A robot's elbow motor sits beside the joint, so that cables can pass through the middle. This gear takes the motor's torque to the hollow input shaft of the joint's reducer.

Measured in mm from the front face of the support bearing, toward the reducer:
- The input shaft is Ø55, with a 6 × 6 × 14 key and a shoulder at 17.
- The support bearing is 55 × 72 × 9. The gear may touch only its inner ring, up to Ø63.
- The pinion has 17 teeth of module 1.5, 20°, from 2 to 18, at 73.5 centres. The gear must have 81 teeth.
- The housing's floor is level with the bearing's face, and its bore is Ø181.
- Peak torque on this gear is 60 N m, reversing, at up to 680 rpm in grease.
- We need 400 a year and can't grind teeth after hardening.

At 60 N m the teeth carry 60 ÷ 0.06075 = 990 N, which is modest for module 1.5. The gear is therefore 42CrMo4, turned from tube, broached, hobbed and hardened, with its seats ground.

The teeth are 14 mm wide, from 3 to 17 mm, so the 16 mm pinion overlaps them by 1 mm at each end. They are thinned by 0.08 mm for backlash.

A Ø63 collar touches the bearing's inner ring alone. Behind the teeth a Ø79 step stands 1.5 mm off the bearing's outer ring, and the toothed disc stays 3 mm off the housing's floor. The gear fills the space between bearing and shaft shoulder, so it needs no fastener of its own.

The 6 mm keyway runs through, so it can be broached in one pass. The key sees 2.2 kN on 8 × 2.4 mm, or about 115 MPa. The disc is left solid.

The part in CadQuery (millimetres):

```python
"""Elbow centre gear. z runs toward the reducer, and the support bearing's front face lies at z = -28."""

import math
import cadquery as cq

EDGE = 0.5
MODULE = 1.5
BACKLASH = 0.08

bearing = (55, 72, 9)
teeth = 81
z0, z1 = gear_z = (-25, -11)
key = (6, 6, 14)
floor = -28


def polar(r, degrees):
    return r * math.cos(math.radians(degrees)), r * math.sin(math.radians(degrees))


def involute(pitch_radius, radius):
    """The angle by which a 20 degree flank has drawn back between the pitch circle and this radius."""
    angles = [math.acos(min(1, pitch_radius * math.cos(math.radians(20)) / r)) for r in (radius, pitch_radius)]
    return math.degrees(math.tan(angles[0]) - angles[0] - math.tan(angles[1]) + angles[1])


def spur_gaps(teeth, z0, z1, backlash):
    """The tooth gaps of a spur gear; one tooth points along x."""
    r = MODULE * teeth / 2
    root, tip = r - 1.25 * MODULE, r + 1.15 * MODULE
    half = math.degrees((math.pi * MODULE / 2 + backlash) / (2 * r))
    left, right = [
        [polar(q, side * (half + involute(r, q))) for q in (root, (2 * r + root + tip) / 4, tip)]
        for side in (1, -1)
    ]
    gap = (
        cq.Workplane("XY", origin=(0, 0, z0))
        .moveTo(*left[0])
        .threePointArc(left[1], left[2])
        .lineTo(tip + MODULE, 0)
        .lineTo(*right[2])
        .threePointArc(right[1], right[0])
        .close()
        .extrude(z1 - z0)
        .val()
    )
    return (
        cq.Workplane("XY")
        .polarArray(0, 180 / teeth, 360, teeth)
        .eachpoint(lambda loc: gap.moved(loc))
    )


bore_r = bearing[0] / 2
tip_r = MODULE * (teeth + 2) / 2

# A half section (radius, z), anticlockwise, with a chamfer on each square outer corner
section = [
    (bore_r, floor + EDGE),
    (bore_r + EDGE, floor),
    (bore_r + 4 - EDGE, floor),
    (bore_r + 4, floor + EDGE),
    (bore_r + 4, floor + 1.5),
    (bore_r + 12 - EDGE, floor + 1.5),
    (bore_r + 12, floor + 1.5 + EDGE),
    (bore_r + 12, z0),
    (tip_r - EDGE, z0),
    (tip_r, z0 + EDGE),
    (tip_r, z1 - EDGE),
    (tip_r - EDGE, z1),
    (bore_r + EDGE, z1),
    (bore_r, z1 - EDGE),
]

keyway_top = bore_r + 0.4 * key[1] + 0.2
keyway = (
    cq.Workplane("XY", origin=(0, 0, floor))
    .box(keyway_top, key[0], z1 - floor, centered=(False, True, False))
)

result = (
    cq.Workplane("XZ")
    .polyline(section)
    .close()
    .revolve(360, (0, 0, 0), (0, 1, 0))
    .cut(keyway)
    .cut(spur_gaps(teeth, z0, z1, BACKLASH))
)
```
